Please design one arm of the X that holds a wheelchair's two side frames apart under the seat. Take its lower pivot as datum. An M6 bolt there holds it to a lug. An M8 bolt joins it to the other arm 186 mm across and 107.7 mm up. Its top end carries a seat rail, a 22 mm aluminium tube whose axis is 368 mm across and 213 mm up. Both bolts and the seat rail run fore and aft, and the rail stays fixed to the arm.

Beyond the pivot lies the frame's lower rail, also 22 mm, with its axis 29.5 mm away in line with the arm. Don't touch it. One arm of each pair also passes an upright of the frame, a vertical 22 mm tube whose axis is 26 mm outboard of the pivot and 14 mm behind the arm's axis. Don't touch that either.

Assume that the seat's other fixings carry nothing: the top end then takes 500 N downward. Two go into each chair, 20 a year.

The arm works in bending. With 500 N at the top, the centre bolt sees 500 × 182 mm = 91 N m. A 6061 tube of 22 x 2 mm has a section modulus of about 560 mm³ there, so the bending stress is 163 MPa. The other arm, loaded alike, pushes on the centre bolt with 500 × 368 / 107.7 = 1709 N. Below the bolt this makes a thrust of 1.73 kN along the arm, or 19 MPa on the 91 mm² that the hole leaves. Together that is 182 MPa, against about 240 MPa for T6. The bolt holes run fore and aft through the sides of the tube, near the neutral axis, where they cost only about 3 % of the stiffness.

The tube is sawn, then drilled in a jig: 6.6 mm at the pivot and 8.5 mm at 214.9 mm along. The top is coped to 22 mm at 425.2 mm, to be welded to the seat rail.

The lower end runs 11 mm past the pivot. That leaves 7.7 mm of metal beyond the hole and 7.5 mm to the lower rail. The upright is nearer, at 3 mm, and sets the length: an end 14 mm past the pivot would clear it by only 0.7 mm, and the M6 bolt's play in arm and lug can take 0.6 mm, before any scatter from welding the frame. This end stays open, so the tube vents during welding. The arm is aged after welding and anodised.

The part in build123d (millimetres):

```python
"""Cross brace, drawn upright: the origin is the lower pivot, z runs up along the arm and y to the rear.

BRACE_PIVOT, SEAT_RAIL_X and TOP_Z count from the chair's middle and from the ground.
"""

import math
from build123d import *

def sin(a):
    return math.sin(math.radians(a))


def cos(a):
    return math.cos(math.radians(a))


def bearing_to(a, b):
    return math.degrees(math.atan2(b[1] - a[1], b[0] - a[0]))


def hole(at, along, d, depth, **more):
    """A hole made in a jig. d is the thread's size if it has "tap"; "countersink" is the diameter of a 90 degree mouth."""
    return {"at": tuple(at), "along": tuple(along), "d": d, "depth": depth, **more}


def cross_hole(centre, along, d, across):
    """A hole right through a tube or bar that is so wide across."""
    return hole(Vector(centre) - Vector(along) * (across / 2), along, d, across + 2)


def cope(centre, along, d, across=26):
    """The fish-mouth by which a tube sits on another of diameter d."""
    return hole(Vector(centre) - Vector(along) * (across / 2), along, d, across + 8)


Y = Vector(0, 1, 0)
LOW = (Align.CENTER, Align.CENTER, Align.MIN)
CLEAR = {3: 3.4, 4: 4.5, 5: 5.5, 6: 6.6, 8: 8.5}
PITCH = {2: 0.4, 3: 0.5, 4: 0.7, 5: 0.8, 6: 1, 8: 1.25, 10: 1.5, 12: 1.75}
LEAD_IN = 0.5
TUBE = 22
WALL = 2
SHORT = 5  # a coped tube ends so far from its mate's axis
TOP_Z = 432
BRACE_PIVOT = (186, 219)
BRACE_TAIL = 11  # keeps the end 3 mm off the upright
SEAT_RAIL_X = 182
BRACE_RISE = bearing_to((-BRACE_PIVOT[0], BRACE_PIVOT[1]), (SEAT_RAIL_X, TOP_Z))
BRACE_LENGTH = (BRACE_PIVOT[0] + SEAT_RAIL_X) / cos(BRACE_RISE)
BRACE_CROSS = BRACE_PIVOT[0] / cos(BRACE_RISE)
BRACE_SPAN = (-BRACE_TAIL, BRACE_LENGTH - SHORT)
BRACE_HOLES = [cope((0, 0, BRACE_LENGTH), Y, TUBE), cross_hole((0, 0, 0), Y, CLEAR[6], TUBE), cross_hole((0, 0, BRACE_CROSS), Y, CLEAR[8], TUBE)]


def peg(d, z0, z1, at=((0, 0),), mode=Mode.ADD):
    with Locations(*[(x, y, min(z0, z1)) for x, y in at]):
        Cylinder(d / 2, abs(z1 - z0), align=LOW, mode=mode)


def bore(d, z0, z1, at=((0, 0),), lead_in=False):
    """Upright holes from z0 to z1, with a lead-in at z0 if asked."""
    peg(d, z0, z1, at, Mode.SUBTRACT)
    if lead_in:
        with Locations(*[Plane((x, y, z0), z_dir=(0, 0, z1 - z0)) for x, y in at]):
            Cone(d / 2 + LEAD_IN, d / 2, LEAD_IN, align=LOW, mode=Mode.SUBTRACT)


def drill(holes):
    cutters = []
    for h in holes:
        r, depth = h["d"] / 2, h["depth"]
        side = [(h["countersink"] / 2, 0), (r, h["countersink"] / 2 - r)] if "countersink" in h else [(r, 0)]
        if "tap_depth" in h:
            side += [(r, h["tap_depth"]), (r - h.get("pitch", PITCH[h["tap"]]) / 2, h["tap_depth"])]
        side += [(side[-1][0], depth), (0, depth + (r * cos(59) / sin(59) if h.get("point") else 0)), (0, 0)]
        cutters.append(Plane(h["at"], z_dir=h["along"]) * Solid.revolve(Face(Wire.make_polygon([(u, 0, z) for u, z in side])), 360, Axis.Z))
    if cutters:
        add(cutters, mode=Mode.SUBTRACT)


d = TUBE
span = BRACE_SPAN
holes = BRACE_HOLES
wall = WALL

with BuildPart() as tube:
    peg(d, *span)
    bore(d - 2 * wall, *span)
    drill(holes)

result = tube.part
```
